Shocks from the ground must not overpressure a hydraulic wheel motor, so a block on its port face limits the pressure between its two lines to 180 bar in both directions. From the middle of that face, 108 mm across the motor and 80 mm along it, the ports lie 26 mm to either side; each takes a hollow G1/2 bolt that grips 54 mm of block, has 20.96 mm pilots at both ends of that grip, a 17 mm waist between them and an oil hole 26 mm up. Two relief cartridges, M20 x 1.5 with a 14 mm nose that reaches 26 mm in, open from nose to neck and have O-rings under the hexagon, 2.2 mm thick, and on the nose, and each line needs a G1/2 gauge port. The bolts pull 18 kN each, the block sees 190 bar, mud and wash water, and 1,200 are needed a year.

Crossing bores and threaded cavities suit a solid block: C45 flat bar, milled on all six faces to 108 x 54 x 80 mm, cross drilled in a jig and zinc plated.

Two 21.3 mm bores fit the bolts' pilots, which centre the block, and oil runs round their waists. An O-ring 24 x 2 seals each port from below. Over its groove, 28.7 mm across, 19 MPa lifts with 12.3 kN, less than the bolt's 18.

All side openings lie 26 mm up, level with the bolts' oil holes. Each cartridge enters one long face in line with its bolt, so its nose meets that line through a 10 mm hole. The gauge ports come in from the two ends.

Each cavity's seat is 21.8 mm wide at the face and 2.4 mm deep, and tapers inward at 15 degrees a side to 20.5 mm, as in ISO 6149-1. A straight seat, 0.2 mm deeper than the O-ring under the hexagon is thick, would hardly squeeze it. The sharp mouth of a plain 14 mm bore could cut the O-ring on the nose, so the bore has a lead-in from 15 mm at 20 degrees a side. It ends 21.1 mm in, which leaves that ring 4.9 mm of plain bore up to the nose's tip.

A 5 mm hole joins each cartridge's neck to the other line. It starts in the open mouth of that line's bore, one from below and one from above, so the two pass without meeting and need no plugs.

The model, in FreeCAD:

```python
"""Valve block. The origin is the middle of the port face: x runs across the motor, y up from the face, z along the motor toward the wheel."""

import math
import FreeCAD as App
import Part
from FreeCAD import Vector

CORD = 2
GROOVE_W = 2.7
GROOVE_DEPTH = 1.5
M20 = (20, 1.5, 18.5)
G12 = (20.955, 1.814, 19)
POINT, JIG_POINT = 140, 118  # of the machines' drills, and of those in a jig
FLANGE_L = 80
PAD_W = 108
PORT_PITCH = 52
BLOCK_W, BLOCK_H, BLOCK_L, BLOCK_AXIS, BLOCK_EDGE = PAD_W, 54, FLANGE_L, 26, 1
BANJO_BORE = 21.3
PORT_RING = 24
PLUG_SINK_D, PLUG_SINK, PLUG_THREAD = 33, 2.5, 22.5  # a plug's tip stays out of the banjo bolt's bore
CAVITY_TAP = 12.5
CAVITY_DRILL = 19
CAVITY_NOSE_D = 14
CAVITY_NOSE_L = 27
CAVITY_INLET = 10
CAVITY_SEAL_D = 21.8
CAVITY_SEAL_L = 2.4
CAVITY_SEAL_TAPER = 15  # degrees a side
CAVITY_LEAD_D, CAVITY_LEAD_POINT = 15.5, 40  # where the tap drill's point begins; the lead-in meets that point at 15 mm
INLET_L, GAUGE_DRILL = (BLOCK_L - CAVITY_INLET) / 2, (BLOCK_W - PORT_PITCH) / 2 - PLUG_SINK  # they end in the bolts' bores
CROSSING_D, CROSSING_AIM = 5, 11
UP = Vector(0, 0, 1)


def drill(body, at, along, d, depth, point=POINT):
    """A hole whose full diameter is depth deep; a point of 180 leaves it flat."""
    body = body.cut(Part.makeCylinder(d / 2, depth, at, along))
    if point < 180:
        tip = d / 2 / math.tan(math.radians(point / 2))
        floor = at + Vector(along).normalize() * depth
        body = body.cut(Part.makeCone(d / 2, 0, tip, floor, along))
    return body


def tap(body, at, along, thread, length, depth, point=POINT):
    body = drill(body, at, along, thread[2], depth, point)
    return drill(body, at, along, thread[0], length, 180)


def ring_groove(body, at, along, ring):
    """The face groove of an O-ring of that bore, sunk along the given direction."""
    outer = Part.makeCylinder((ring + CORD + GROOVE_W) / 2, GROOVE_DEPTH, at, along)
    inner = Part.makeCylinder((ring + CORD - GROOVE_W) / 2, GROOVE_DEPTH, at, along)
    return body.cut(outer.cut(inner))


SIGNS = (-1, 1)


def crossing(side):
    """From the mouth of one bolt's bore to the outlet of the other side's cartridge: at, along, d, depth."""
    mouth = Vector(side * PORT_PITCH / 2, 1 if side > 0 else BLOCK_H - 1, 0)
    way = Vector(-side * PORT_PITCH / 2, BLOCK_AXIS, CROSSING_AIM - BLOCK_L / 2) - mouth
    return mouth, way, CROSSING_D, way.Length - CROSSING_D


block = Part.makeBox(BLOCK_W, BLOCK_H, BLOCK_L, Vector(-BLOCK_W / 2, 0, -BLOCK_L / 2))
block = block.makeChamfer(BLOCK_EDGE, block.Edges)
for side in SIGNS:
    x = side * PORT_PITCH / 2
    port = Vector(x, 0, 0)
    block = drill(block, port, Vector(0, 1, 0), BANJO_BORE, BLOCK_H, 180)
    block = ring_groove(block, port, Vector(0, 1, 0), PORT_RING)
    # gauge port in the end face
    inward = Vector(-side, 0, 0)
    block = drill(block, Vector(side * BLOCK_W / 2, BLOCK_AXIS, 0), inward, PLUG_SINK_D, PLUG_SINK, 180)
    block = tap(block, Vector(side * (BLOCK_W / 2 - PLUG_SINK), BLOCK_AXIS, 0), inward, G12, PLUG_THREAD, GAUGE_DRILL)
    # relief cartridge's cavity in the inner face
    cavity = Vector(x, BLOCK_AXIS, -BLOCK_L / 2)
    # the seat narrows inward, to squeeze the O-ring under the hexagon
    seat_r = CAVITY_SEAL_D / 2 - CAVITY_SEAL_L * math.tan(math.radians(CAVITY_SEAL_TAPER))
    block = block.cut(Part.makeCone(CAVITY_SEAL_D / 2, seat_r, CAVITY_SEAL_L, cavity, UP))
    block = tap(block, cavity, UP, M20, CAVITY_TAP, CAVITY_DRILL)
    block = drill(block, cavity, UP, CAVITY_NOSE_D, CAVITY_NOSE_L, 180)
    block = drill(block, cavity, UP, CAVITY_INLET, INLET_L)
    block = drill(block, cavity, UP, CAVITY_LEAD_D, CAVITY_DRILL, CAVITY_LEAD_POINT)  # lead-in for the nose's O-ring
    block = drill(block, *crossing(side), JIG_POINT)

result = block.removeSplitter()
Part.show(result)
```
